Below and ahead of each rotor mast of a crop-spraying drone runs a horizontal spray boom. One upright member hangs it from the mast's frame.

What it meets, with heights above ground:
- Below: the boom, a steel tube 25 mm in diameter, axis at 428 mm.
- Above: the underside of a 3 mm steel foot plate, 30 mm wide, at 671.5 mm. The plate is screwed to the mast's frame, and is welded to this member.
- At 530 mm, a 10 mm stay from the outer boom is welded to its side.

Loads: about 3 kg of boom, atomisers and hoses, doubled at touchdown; and 150 N fore and aft at boom height, when someone leans on the boom to clean the inner atomiser, which hangs right beside this member.

It is wetted with spray chemicals daily. 40 a year are needed.

Hanging weight is trivial here: 3 kg at 2 g is 60 N. The person leaning on the boom sizes the part. With 150 N at the boom's axis, 243.5 mm below the foot plate, the bending at the top is 37 N·m.

A 22 × 1 mm round tube in S355 takes that at about 110 MPa, a third of its yield. Round tube is equally stiff whichever way the boom is pushed, and 22 mm fits on the 30 mm plate with 4 mm on each side for the weld.

The lower end is notched to the 25 mm boom, so the weld runs round a close joint. The upper end is sawn square to lie flat on the plate. The stay is notched to this tube, which therefore needs no feature at 530 mm.

Sawing and one hole-saw cut make the piece. Paint after welding covers the outside and the joints.

The model, in CadQuery:

```python
"""Boom hanger, drawn lying along x: x = 0 is the boom's axis, 428 mm above ground, and +x is up, to the foot plate at x = 243.5.
The boom runs along z."""

import cadquery as cq

FRAME_D = 25
STOUT_CHORD_D, STOUT_CHORD_WALL = 22, 1
BOOM_D = 25
HALF = FRAME_D / 2
MAST_LOW = 690
PLATE = 3
FLANGE = 3
BOOM_Z = 428

length = MAST_LOW - HALF - FLANGE - PLATE - BOOM_Z

tube = (
    cq.Workplane("YZ")
    .circle(STOUT_CHORD_D / 2)
    .circle(STOUT_CHORD_D / 2 - STOUT_CHORD_WALL)
    .extrude(length)
)
boom = cq.Workplane("XY").circle(BOOM_D / 2).extrude(STOUT_CHORD_D, both=True)

result = tube.cut(boom)
```
